Two of these plates close the ends of each corner box in a platform's welded top frame and tie its leaning front, where the legs push, to its back. Measured from the line of the leg pins, the front's rear face lies 135 mm away, leaning 35° from vertical; the floor rises inward at 35° from 27 mm up at the front; the back is vertical at 207 mm; the cabin's mounting face is 150 mm up, on a pad that ends 175 mm from the corner's middle, while front and floor reach 187 and 199 mm. One leg can push with 56 kN in the hardest stop, and 180 are needed a year, painted with the frame.

This is a shear plate, so its outline follows the four plates it is welded to: front, floor, back and pad. Flat S355, laser-cut, needs no further work. Being flat, the same piece serves both ends.

I make it 12 mm thick. It then fills the space between the pad's end and the front plate's edge and finishes flush, with the floor standing out beneath for a fillet weld.

The corner between floor and back is rounded to R18, so the plate clears the weld that runs along that joint. This leaves about 71 mm of straight edge on the back. If one cheek took the whole leg force there, it would see 56 kN / (12 × 71 mm²) = 66 MPa in shear, far below yield.

CAD program (OpenSCAD, mm):

```openscad
// Corner cheek.

$fn = 96;

TOP_TILT = 35;
WALL_T = 20;
JOINT_SEAT = -115;
WALL_BACK = WALL_T - JOINT_SEAT;  // rear face of the carrying plate, behind the pin
FRAME_TOP = 150;
FRAME_BACK = 217;
FACE_DOWN = 72;
FACE_UP = (FRAME_TOP - WALL_BACK * sin(TOP_TILT)) / cos(TOP_TILT);
BACK_T = 10;
CHEEK_T = 12;
CHEEK_CORNER_R = 18;

function behind_face(up) = [
    WALL_BACK * cos(TOP_TILT) - up * sin(TOP_TILT),
    WALL_BACK * sin(TOP_TILT) + up * cos(TOP_TILT)
];

// Arc about a centre, from one angle to another
function arc(centre, r, from, to) =
    let (steps = ceil($fn * abs(to - from) / 360))
    [for (i = [0 : steps])
        let (a = from + (to - from) * i / steps)
        centre + r * [cos(a), sin(a)]];

knee = [
    FRAME_BACK - BACK_T,
    ((FRAME_BACK - BACK_T) * sin(TOP_TILT) + BACK_T - FACE_DOWN) / cos(TOP_TILT)
];
knee_turn = 90 - TOP_TILT;
knee_centre = knee + CHEEK_CORNER_R * [-1, tan(knee_turn / 2)];

module outline() {
    polygon(concat(
        [behind_face(BACK_T - FACE_DOWN)],
        arc(knee_centre, CHEEK_CORNER_R, -knee_turn, 0),
        [[knee[0], FRAME_TOP], behind_face(FACE_UP)]
    ));
}

module cheek() {
    linear_extrude(height = CHEEK_T)
        outline();
}

cheek();
```
